Emergency stop buttons on a warehouse robot have to be easy to hit, but must not be torn off or pressed by a passing pallet. Each sits in a recess behind the sheet-steel wall; this part is the recess.

- Wall: 1.5 mm thick, opening 88 x 60 mm with 6 mm corners.
- On the wall's inner face, M4 weld studs stand 55 mm either side of the opening's middle. Each has a flange 11 mm across and 1 mm high.
- Button: fits a 22.3 mm hole to IEC 60947-5-1. Its 32 mm head stands 29 mm above the mounting face, on a 47 mm collar.
- The head must stay behind the wall's outer face, with room for fingers to twist it free.
- A fist may strike it with 400 N.
- Indoors, 5 to 40 °C. Four per robot, 1,200 a year.

The head's 29 mm decide the depth. With the floor 32 mm behind the wall's inner face, the button ends 4.5 mm inside the outer face, where a pallet slides past it.

A deep pocket with closed corners would take cutting, folding and four welds in sheet. At 1,200 a year a simple two-plate mould pays, in ABS, which is tough enough for blows at these temperatures. The sides lean 2° so that the cup leaves the mould, and every hole lies along the opening direction, so no slides are needed.

At the floor the pocket still measures about 86 x 58 mm, which leaves 13 mm above and below the head and 27 mm at each side for fingers. The floor and walls are 3 mm thick. A 400 N blow, spread by the collar, shears the floor with less than 1 MPa.

A flange of 126 x 72 mm bears on the wall. Its two 5 mm stud holes are recessed 12 mm wide and 1 mm deep, so the studs' flanges don't hold it off.

The blow asks more of this flange than of the floor. It pushes the cup away from the wall, so each stud holds 200 N, 8 mm outside the pocket's 3 mm side. If half of the flange's 72 mm width carries that, it bends with 200 x 8 / (36 x 3² / 6) = 30 MPa. ABS yields at about 40 MPa, so the flange holds, but with little to spare.

The part in build123d (millimetres):

```python
"""Stop cup."""

import math
from build123d import *

SIDES = (1, -1)  # left, right
STOP_CUP, STOP_CUP_DEPTH = (88, 60), 32
CUP_WALL, CUP_R, CUP_EAR = 3, 6, 11  # the studs stand CUP_EAR beside an opening
STUD_FLANGE = (11, 1)
UP = (Align.CENTER, Align.CENTER, Align.MIN)
X = Vector(1, 0, 0)
Z = Vector(0, 0, 1)


def facing(at, way, turn=0):
    """A place whose z points along way; its x is level, and turned from there by turn."""
    way = Vector(way)
    return Plane(origin=at, x_dir=X if abs(way.Z) > 0.9 else Z.cross(way), z_dir=way).location * Rot(0, 0, turn)


def drill(points, way, d, depth):
    with Locations(*[facing(p, way) for p in points]):
        Cylinder(d / 2, depth, align=UP, mode=Mode.SUBTRACT)


def cup_body(size, depth, grow):
    """A pocket's room (grow 0) or its outside (grow one wall), with two degrees of draft."""
    lean = 2 * (depth + grow) * math.tan(math.radians(2))
    with BuildPart() as body:
        for z, less in ((0, 0), (-depth - grow, lean)):
            with BuildSketch(Plane.XY.offset(z)):
                RectangleRounded(size[0] + 2 * grow - less, size[1] + 2 * grow - less, CUP_R + grow - less / 2)
        loft(ruled=True)
        fillet(body.edges().group_by(Axis.Z)[0], 1.2 + grow)
    return body.part


def stud_seats(x):
    """Holes for two weld studs, with room for their flanges."""
    seats = [(s * x, 0) for s in SIDES]
    drill(seats, -Z, 5, CUP_WALL)
    drill(seats, -Z, STUD_FLANGE[0] + 1, STUD_FLANGE[1])


size = STOP_CUP
depth = STOP_CUP_DEPTH
hole = 22.3
places = [0]

with BuildPart() as pocket:
    with BuildSketch():
        RectangleRounded(size[0] + 2 * CUP_EAR + 16, size[1] + 12, 8)
    extrude(amount=-CUP_WALL)
    stud_seats(size[0] / 2 + CUP_EAR)
    add(cup_body(size, depth, CUP_WALL))
    fillet(max(pocket.faces().filter_by(Axis.Z).group_by(Axis.Z)[1][0].inner_wires(), key=lambda wire: wire.length).edges(), 1)
    add(cup_body(size, depth, 0), mode=Mode.SUBTRACT)
    drill([(x, 0, -depth) for x in places], -Z, hole, CUP_WALL)

result = pocket.part
```
